- Top, cover and frame of an indoor driverless cart. Carries 50 kg spread over a 400 x 300 mm tote.
- Datum: middle of the top; x right, y rear. The floor is 115 mm below; stay 15 mm clear of it.
- Encloses tyres reaching x ±204, y -162, and castors sweeping 46 mm round (±159, 107).
- Two steel cross members join it underneath for good. Pins through 3.5 mm holes at (±142, 107) place the rear one for welding.
- Screws from above: M6, 34 x 48 at each castor; M3, 142 x 92 round (-58.5, 1.5); M4 at (44, 1.5) and (191, 1.5); flush M3, 36 x 33 round (0, -101.5). Users add M4 load stops near the edges.
- Front, x / down: button M16, -168/50; jack M12, -114/21; voltmeter 45.5 x 26.5, -114/50; switch 28 x 11, -114/80.5; sensor windows 25 x 21, ±22.5/58.
- Rear: button M16, 0/50.
- 300 a year.

One sheet has to be table, cover and frame, so I fold it from 1.5 mm DC01: a 420 x 335 mm deck with a skirt on all four sides. At 300 a year, laser and press brake need no special tooling.

The width leaves 4.5 mm between each tyre and the side skirt, and the length leaves 4 mm in front of the tyres. The skirts are 98 mm deep, which keeps them 17 mm off the floor.

The end skirts lap over the edges of the side skirts with a 0.2 mm gap, and each corner is welded over its whole height. That closes the box and stiffens the deck's edges.

Powder coat follows the welding, so the holes for the M16 and M12 threads are 16.3 and 12.3 mm. The four flush M3 holes are countersunk to 5.2 mm. Four pairs of 4.5 mm holes, 10 and 24 mm from the edges, are for the load stops.

The right pair of stop holes is at y 64, but the left pair is at y -40, 11 mm behind the front cross member. At y -64 it would lie over the member, which covers y -157 to -51 there and leaves a closed pocket 14.5 mm high, so nobody could get a nut on. The front has a 16.3 mm hole on the left only, where the button fills it. A fingertip through an open one at +168/50 would reach the tyre 4 mm to the side, which can draw it into the 4 mm gap behind the skirt.

The part in CadQuery (millimetres):

```python
"""Shell. Origin: the middle of the deck's top. The corners are lapped as folded, without the ground weld that rounds them"""

import cadquery as cq

WIDTH = 420
DEPTH = 335
SKIRT = 98
SHEET = 1.5  # every bend's inner radius is the sheet's thickness
FOLD = 2 * SHEET  # outer radius of the deck's edges
SEAM = 0.2  # gap at the corners, which are welded over their whole height
CLEAR = {3: 3.4, 4: 4.5, 6: 6.6}  # clearance holes
CASTOR_X, CASTOR_Y = 159, 107
CASTOR_HOLES = (34, 48)
SPARE_X, SPARE_D = 142, 3.5
BOARD_X, MIDDLE_Y = -58.5, 1.5  # the screw holes for the control board and the battery strap are centred on one line
BOARD_HOLES = (142, 92)
STRAP_X, STRAP_SPAN, STRAP_SPARE = 117.5, 147, 8
FLUSH_Y = 101.5
FLUSH_HOLES = (36, 33)
FLUSH_D = 3.2
FLUSH_HEAD = 5.2
STOP_X, STOP_YS, STOP_INSETS = 77.5, (-40, 64), (10, 24)  # pairs of holes for load stops; the left pair clears the front cross member
BUTTON_X, METER_X = -168, -114
JACK_DOWN, METER_DOWN, ROCKER_DOWN = 21, 50, 80.5
BUTTON_HOLE, JACK_HOLE = 16.3, 12.3  # with room for the powder coat
METER_CUT, ROCKER_CUT = (45.5, 26.5), (28, 11)
WINDOW, WINDOW_R, WINDOW_X, WINDOW_DOWN = (25, 21), 2.5, 22.5, 58
FLANK_D, FLANK_X, FLANK_DOWN = 8, 46.5, 55.5
SMALL_X, SMALL_DOWNS, SMALL_MIDDLE_DOWN = 45, (44, 81), 76
START_DOWN = METER_DOWN  # the start button is in the middle of the rear skirt, so the cart drives away from the hand
SIDES = (-1, 1)


def grid(size, x=0, y=0):
    return [(x + i * size[0] / 2, y + j * size[1] / 2) for i in SIDES for j in SIDES]


CASTOR_SCREWS = [p for s in SIDES for p in grid(CASTOR_HOLES, s * CASTOR_X, CASTOR_Y)]
BOARD_SCREWS = grid(BOARD_HOLES, BOARD_X, MIDDLE_Y)
STRAP_SCREWS = [(STRAP_X + s * STRAP_SPAN / 2, MIDDLE_Y) for s in SIDES]
FLUSH_SCREWS = grid(FLUSH_HOLES, 0, -FLUSH_Y)
SPARE_HOLES = grid((2 * SPARE_X, 2 * CASTOR_Y))
STOP_HOLES = [p for s, y in zip(SIDES, STOP_YS) for d in STOP_INSETS for p in ((s * (WIDTH / 2 - d), y), (s * STOP_X, s * (d - DEPTH / 2)))]
DECK_HOLES = [
    (CLEAR[6], CASTOR_SCREWS),
    (CLEAR[3], BOARD_SCREWS),
    (CLEAR[4], STRAP_SCREWS + [(x - STRAP_SPARE, y) for x, y in STRAP_SCREWS] + STOP_HOLES),
    (FLUSH_D, FLUSH_SCREWS + grid(FLUSH_HOLES, 0, FLUSH_Y)),
    (SPARE_D, SPARE_HOLES),
]
PANEL_HOLES = [
    (BUTTON_HOLE, [(BUTTON_X, -METER_DOWN)]),  # none on the right, where a fingertip would reach the tyre
    (JACK_HOLE, [(METER_X, -JACK_DOWN)]),
    (FLANK_D, [(s * FLANK_X, -FLANK_DOWN) for s in SIDES]),
    (SPARE_D, [(s * SMALL_X, -d) for s in SIDES for d in SMALL_DOWNS] + [(0, -SMALL_MIDDLE_DOWN)]),
]
PANEL_WINDOWS = [
    (METER_CUT, 0.3, [(METER_X, -METER_DOWN)]),
    (ROCKER_CUT, 0.3, [(METER_X, -ROCKER_DOWN)]),
    (WINDOW, WINDOW_R, [(s * WINDOW_X, -WINDOW_DOWN) for s in SIDES]),
]


def rounded_block(w, length, h, top, r):
    """Block along y, its two long top edges rounded."""
    block = cq.Workplane("XY").box(w, length, h, centered=(True, True, False))
    return block.translate((0, 0, top - h)).edges("|Y and >Z").fillet(r)


def channel(w, length, h, t):
    """Channel along y that is open downward, its back on z = 0."""
    return rounded_block(w, length, h, 0, 2 * t).cut(rounded_block(w - 2 * t, length, h, -t, t))


def corner_lip():
    """The end skirts' bends run out in a slant over the top corners; the weld fills what is left."""
    section = (
        cq.Sketch()
        .circle(FOLD)
        .circle(FOLD - SHEET, mode="s")
        .push([(FOLD / 2, FOLD / 2)])
        .rect(FOLD, FOLD, mode="i")
    )
    bend = cq.Workplane("YZ").placeSketch(section)
    return bend.extrude(FOLD).intersect(bend.twistExtrude(FOLD, -90))


lip = corner_lip().translate((WIDTH / 2 - FOLD, DEPTH / 2 - FOLD, -FOLD))
lips = lip.mirror("YZ", union=True).mirror("XZ", union=True)

sides = channel(WIDTH, DEPTH - 2 * SEAM - 2 * FOLD, SKIRT, SHEET)
ends = channel(DEPTH, WIDTH - 2 * FOLD, SKIRT, SHEET).rotate((0, 0, 0), (0, 0, 1), 90)
bottom = cq.Workplane("XY", origin=(0, 0, -SKIRT))
end_skirts = (  # the end skirts cover the edges of the sides
    bottom.pushPoints([(0, s * (DEPTH - SHEET) / 2) for s in SIDES])
    .box(WIDTH, SHEET, SKIRT - FOLD, centered=(True, True, False))
)
side_skirts = (
    bottom.pushPoints([(s * (WIDTH - SHEET) / 2, 0) for s in SIDES])
    .box(SHEET, DEPTH - 2 * (SHEET + SEAM), SKIRT - FOLD, centered=(True, True, False))
)
shell = sides.union(ends).union(end_skirts).union(side_skirts).union(lips)

for d, points in DECK_HOLES:
    shell = shell.cut(cq.Workplane("XY").pushPoints(points).circle(d / 2).extrude(-SHEET))
shell = shell.pushPoints(FLUSH_SCREWS).cskHole(FLUSH_D, FLUSH_HEAD, 90, SHEET)

panel = cq.Workplane("XZ", origin=(0, -DEPTH / 2, 0))
for d, points in PANEL_HOLES:
    shell = shell.cut(panel.pushPoints(points).circle(d / 2).extrude(-SHEET))
for size, r, points in PANEL_WINDOWS:
    shell = shell.cut(panel.pushPoints(points).rect(*size).extrude(-SHEET).edges("|Y").fillet(r))

# start button
shell = shell.cut(cq.Workplane("XZ", origin=(0, DEPTH / 2, -START_DOWN)).circle(BUTTON_HOLE / 2).extrude(SHEET))

result = shell
```
